Two servos move each leg of a walking robot. Design the lower bracket that joins them and carries both idler pins. This hand: 40 a year, indoors.

The swing axis is z, x points outward, and z = 0 is the top of the supporting fork.

- Swing servo: case x ±10, y −30.3 to 10.1, bottom z −45.2. Rear lugs: underside z −18.5, holes x ±5, y −34.85.
- Lift servo, on end: axis along y at x 20.5, z −38.1; case x 10.5 to 30.5, bottom z −48.2. Lower lugs: rear face y 1, holes x 15.5 and 25.5, z −52.75. Its lead boot, 6 × 3.5, points down at x 20.5, y −22.5; the plug is already fitted.
- Pins, M2.5 screws: down the swing axis, hub face z −50; backward on the lift axis, hub face y −32.1.

Lugs take M2.5. Outward of the lift axis, stay within 20 mm of it. The fork's web is at x −35.5, and the hip turns 45° each way. The lower pin sees about 22 N sideways.

The lugs and pins face four ways, which a folded sheet reaches in one piece. I choose 1 mm 5052-H32, laser-cut, bent, drilled and anodised.

The floor's top face is at z = −48.5, 0.3 mm below the lift servo. A back wall rises from it, 0.3 mm behind the swing servo. These gaps and 3.2 mm lug holes for M2.5 take up the scatter of the bends. The lug holes' edges lie only 0.65 mm from where the bends begin, against the usual 2 mm or more, so bending would pull laser-cut ones out of round. I therefore leave these four out of the laser's cut, and have them drilled 3.2 mm after bending, before anodising. The flat pattern is made from `bent`, the model as it stands before these holes. Behind the swing servo the wall climbs to a tab under the rear lugs; behind the lift servo it stops at z = −30.1. A second tab, 19 mm wide, turns down from the floor behind the lower lugs. Its rounded corners keep it inside the 20 mm radius.

Each pin stands on a flat face with 0.5 mm to its hub and is screwed to a clinch nut in a 4.2 mm hole; 1 mm sheet can't hold an M2.5 thread. The boot gets a notch 6 mm wide that is open to the side, so the servo goes in with its plug on.

The model, in FreeCAD:

```python
"""Hip cradle."""

import math
import FreeCAD as App
import Part
from FreeCAD import Vector

THIN = 1
PLATE = 2
CLINCH_D = 4.2  # shank of the M2.5 clinch nuts
SERVO_L = 40.4
SERVO_W = 20
SERVO_UP = 10
SERVO_NOSE = 10.1
LUG_PITCH = (49.5, 10)
BOOT = (4, 6, 3.5)
SERVO_MID, SERVO_TAIL = SERVO_NOSE - SERVO_L / 2, SERVO_L - SERVO_NOSE
LUG_X = (SERVO_MID + LUG_PITCH[0] / 2, SERVO_MID - LUG_PITCH[0] / 2)
LEAD_Z = -23.5
HORN_FACE = 16.5
SWING_Z = -PLATE - HORN_FACE  # lugs of the swing servo
SLIP, TOP_GAP, LUG_HOLE = 0.3, 1, 3.2  # at a case's ends, over the swing servo, and the brackets' wide holes for M2.5; they take up the bends' scatter
HIP_TOP_Z = SWING_Z + SERVO_UP + TOP_GAP
LIFT_X, LIFT_Y, LIFT_Z = 20.5, 1, HIP_TOP_Z - SLIP - SERVO_TAIL  # lift axis, and its servo's lugs
CRADLE_Z = LIFT_Z - SERVO_NOSE - SLIP - THIN
CRADLE_BACK = -SERVO_TAIL - SLIP - THIN
LIGHTENING_D = 9
BOOT_NOTCH = 6  # open to the side, so that a servo goes in with its plug on
X = Vector(1, 0, 0)
Y = Vector(0, 1, 0)
Z = Vector(0, 0, 1)
SIDES = (-1, 1)


def both(points):
    """Points of the right half, and their mirror images in the order that closes an outline."""
    return [*points, *[(-p[0], *p[1:]) for p in reversed(points)]]


def outline(points):
    """A polygon's face in XY; a third number rounds that corner."""
    corners = []
    for i, p in enumerate(points):
        corner = Vector(p[0], p[1], 0)
        if len(p) < 3:
            corners.append([corner])
            continue
        before, after = points[i - 1], points[(i + 1) % len(points)]
        a = (Vector(before[0], before[1], 0) - corner).normalize()
        b = (Vector(after[0], after[1], 0) - corner).normalize()
        angle = a.getAngle(b) / 2
        setback = p[2] / math.tan(angle)
        middle = (a + b).normalize() * (p[2] / math.sin(angle) - p[2])
        corners.append([corner + a * setback, corner + middle, corner + b * setback])
    edges = []
    for i, corner in enumerate(corners):
        edges.append(Part.LineSegment(corners[i - 1][-1], corner[0]).toShape())
        if len(corner) == 3:
            edges.append(Part.Arc(*corner).toShape())
    return Part.Face(Part.Wire(edges))


def drill(points, axis, d, depth):
    """Cutters for holes that reach depth each way from the points."""
    return [Part.makeCylinder(d / 2, 2 * depth, Vector(*p) - axis * depth, axis) for p in points]


def edge_of(wall, at, toward):
    return wall * App.Placement(Vector(at[0], at[1], 0), App.Rotation(Z, toward - 90))


def beyond(wall, at, toward, angle, t):
    """The placement of the wall that follows a bend: x along the bend, y away from it."""
    pivot = Vector(0, 0, 2 * t if angle > 0 else -t)
    return edge_of(wall, at, toward) * App.Placement(Vector(0, 0, 0), App.Rotation(X, angle), pivot)


def fold(wall, at, toward, width, angle, t):
    """A bend at the edge of a wall whose middle is at and which faces toward; a positive angle folds up. Gives the bend and the next wall's placement."""
    w = width / 2
    section = Part.Face(Part.makePolygon([
        Vector(-w, 0, 0), Vector(-w, 0, t), Vector(w, 0, t), Vector(w, 0, 0), Vector(-w, 0, 0)]))
    pivot = Vector(0, 0, 2 * t if angle > 0 else -t)
    bend = section.revolve(pivot, X * (1 if angle > 0 else -1), abs(angle))
    return bend.transformed(edge_of(wall, at, toward).toMatrix()), beyond(wall, at, toward, angle, t)


def flange(wall, at, toward, width, angle, t, length, corner=1):
    """A bend and a plain rectangular flange."""
    bend, plane = fold(wall, at, toward, width, angle, t)
    leaf = outline(both([(width / 2, 0), (width / 2, length, corner) if corner else (width / 2, length)]))
    return [bend, leaf.extrude(Z * t).transformed(plane.toMatrix())]


SWING_LUGS = [(s * LUG_PITCH[1] / 2, y) for y in LUG_X for s in SIDES]
LIFT_LUGS = [(LIFT_X + s * LUG_PITCH[1] / 2, LIFT_Z - x) for x in LUG_X for s in SIDES]
LUG_TAB = 5.5
LIFT_TAB_W = SERVO_W - 1
CRADLE = App.Placement(Vector(0, 0, CRADLE_Z), App.Rotation())

half, back, tab = SERVO_W / 2, CRADLE_BACK + 2 * THIN, LIFT_Y - 2 * THIN
inner, outer = LIFT_X - LIFT_TAB_W / 2, LIFT_X + LIFT_TAB_W / 2

floor = outline([(-half, back), (outer, back), (outer, tab), (inner, tab), (inner, tab - 1), (half, tab - 1), (half, 7, 5), (-half, 7, 5)]).extrude(Z * THIN)
notch_r = BOOT_NOTCH / 2
notch_l = (LIFT_TAB_W + BOOT[1] + 4) / 2 - notch_r
notch_x, notch_y = outer - notch_l, LIFT_Y + LEAD_Z
floor = floor.cut([
    *drill([(0, 0, 0)], Z, CLINCH_D, 2 * THIN),
    # for the lift servo's boot
    Part.makeCylinder(notch_r, 3 * THIN, Vector(notch_x, notch_y, -THIN)),
    Part.makeBox(notch_l + 1, BOOT_NOTCH, 3 * THIN, Vector(notch_x, notch_y - notch_r, -THIN)),
]).transformed(CRADLE.toMatrix())
lift_tab = flange(CRADLE, (LIFT_X, tab), 90, LIFT_TAB_W, -90, THIN, LUG_TAB, 2)

mid, foot = (outer - half) / 2, CRADLE_Z + 2 * THIN
bend, wall = fold(CRADLE, (mid, back), -90, outer + half, 90, THIN)
high, low = SWING_Z - 2 * THIN - foot, LIFT_Z + 8 - foot
upright = outline([(mid + half, 0), (mid + half, high), (mid - half, high), (mid - half, low, 1), (mid - outer, low, 4), (mid - outer, 0)]).extrude(Z * THIN)
upright = upright.cut([
    *drill([(mid, low, 0)], Z, LIGHTENING_D, 2 * THIN),
    *drill([(mid - LIFT_X, LIFT_Z - foot, 0)], Z, CLINCH_D, 2 * THIN),
]).transformed(wall.toMatrix())
swing_tab = flange(wall, (mid, high), 90, SERVO_W, -90, THIN, LUG_TAB)

bent = floor.multiFuse([*lift_tab, bend, upright, *swing_tab]).removeSplitter()  # the flat pattern is made from this; the lug holes lie too near the bends for the laser, and are drilled after bending
cradle = bent.cut([
    *drill([(x, y, SWING_Z) for x, y in SWING_LUGS[2:]], Z, LUG_HOLE, THIN),
    *drill([(x, LIFT_Y, z) for x, z in LIFT_LUGS[:2]], Y, LUG_HOLE, THIN),
])

result = cradle
Part.show(result)
```
